Cover the wrist drive on the left side of the robot's forearm. It will meet weld spatter, grinding dust and knocks from fixtures.

The forearm's machined side is the datum, z outward; x runs along the forearm, y across it. The side is 102 mm wide at the back and narrows to a tip of 40 mm radius about the wrist axis, at x = 388. A small ear stands beyond the tip.

Two pulleys, each 37 mm across, sit at x = 217 and 388, with a belt between them. The rear one's shaft ends at z = 13, the front one's at 12.5. Four screw heads stand 4 mm high at x = 203 and 231, y = ±27.5.

M4 threads are at (184, ±43), (239, ±45), (322, ±40) and (429.5, 0). The cover comes off for belt changes. The yearly number is 400, and no permanent mould is available.

The shape is a shallow dome over a belt, closed all round and tough enough for knocks. A sand casting in A356 gives that without a permanent mould. One core forms the inside, the rim is then faced and drilled, and the cover is painted.

A raised crown follows the pulleys and the belt. It is 18 mm high with a 3.5 mm roof, so the inside stands at 14.5 mm and clears the rear shaft by 1.5 mm. Its sides lean in by 14°, which lets the pattern leave the sand easily.

The crown is drawn in at x = 239, where two of the cover's screws need room for their heads. Behind that waist it widens again over the four screw heads of the motor's mount.

The rim follows the forearm's outline and takes seven M4 screws. It is 10 mm deep along the rear and slopes down to 4 mm from x = 299 to 316.

The part in FreeCAD (millimetres):

```python
"""Left forearm cover."""

import math

import FreeCAD as App
import Part
from FreeCAD import Vector

FOREARM_LENGTH = 388
SHELL = 3.5
CLEARANCE = {3: 3.4, 4: 4.5, 5: 5.5, 6: 6.6}
FORE_HALF = 51
TIP_R = 44
LEFT_TIP_R = 40
COVER_RIM, COVER_HEIGHT, COVER_REAR, LEFT_RIM = 4, 18, 176, 10


def contour(circles, z, grow=0):
    """The wire of a string drawn anticlockwise round circles (x, y, r) at height z; a negative r is a hollow."""
    circles = [(x, y, r + grow) for x, y, r in circles]
    following = circles[1:] + circles[:1]
    headings = [
        math.atan2(b[1] - a[1], b[0] - a[0]) + math.asin((a[2] - b[2]) / math.dist(a[:2], b[:2]))
        for a, b in zip(circles, following)
    ]

    def touch(c, t):
        return Vector(c[0] + c[2] * math.sin(t), c[1] - c[2] * math.cos(t), z)

    edges = []
    for k, (here, there) in enumerate(zip(circles, following)):
        come, go = headings[k - 1], headings[k]
        turn = (go - come) % math.tau if here[2] > 0 else -((come - go) % math.tau)
        edges.append(Part.Arc(touch(here, come), touch(here, come + turn / 2), touch(here, go)).toShape())
        edges.append(Part.LineSegment(touch(here, go), touch(there, go)).toShape())
    return Part.Wire(edges)


def mirrored(half):
    """Circles below the x axis, followed by their images above it."""
    return half + [(x, -y, r) for x, y, r in reversed(half) if y]


def prism(circles, start, end, taper, grow=0, radius=0):
    """A contour run along z, narrowing by the taper angle; radius: the edge radius at the end."""
    inset = (end - start) * math.tan(math.radians(taper))
    solid = Part.makeLoft([contour(circles, start, grow), contour(circles, end, grow - inset)], True, True)
    if radius:
        solid = solid.makeFillet(radius, [e for e in solid.Edges if abs(e.CenterOfMass.z - end) < 0.01])
    return solid


FORE_SIDE_LINE = [(288, -FORE_HALF + 60, 60), (356, -TIP_R + 1 - 90, -90)]
LEFT_EAR = (FOREARM_LENGTH + 41.5, 0, 5)
LEFT_COVER_SCREWS = [(184, -43), (239, -45), (239, 45), (184, 43), (322, -40), LEFT_EAR[:2], (322, 40)]


def fore_outline(rear, corner, tip, ear):
    half = [(rear + corner, -FORE_HALF + corner, corner), *FORE_SIDE_LINE, (FOREARM_LENGTH, 0, tip)]
    return [*half, ear, *[(x, -y, r) for x, y, r in reversed(half)]]


CROWN = mirrored([
    (201, -19, 23),
    (219, -28, 15.5),
    (239, -47, -9),
    (259, -28, 15.5),
    (296, -24, 20),
    (342, -59, -30),
    (FOREARM_LENGTH, 0, 29),
])


def forearm_cover_room():
    grow = -SHELL + 6 * math.tan(math.radians(14))
    return prism(CROWN, -2, COVER_HEIGHT - SHELL, 14, grow, 4.5)


def left_cover_skin():
    """Its rim is deeper beside the motors."""
    rim = prism(fore_outline(COVER_REAR, 7, LEFT_TIP_R, LEFT_EAR), -2, LEFT_RIM, 2)
    corners = [(316, COVER_RIM), (450, COVER_RIM), (450, 20), (270, 20), (316, COVER_RIM)]
    profile = Part.Face(Part.makePolygon([Vector(x, -60, z) for x, z in corners]))
    rim = rim.cut(profile.extrude(Vector(0, 120, 0)))
    crown = prism(CROWN, COVER_RIM, COVER_HEIGHT, 14, radius=8)
    return rim.fuse(crown).removeSplitter()


cover = left_cover_skin().cut(forearm_cover_room())

# The flat underside and the screw holes
cover = cover.cut(Part.makeBox(274, 110, 4, Vector(171, -55, -4)))
for x, y in LEFT_COVER_SCREWS:
    cover = cover.cut(Part.makeCylinder(CLEARANCE[4] / 2, LEFT_RIM + 1.5, Vector(x, y, -1)))

result = cover.removeSplitter()
Part.show(result)
```
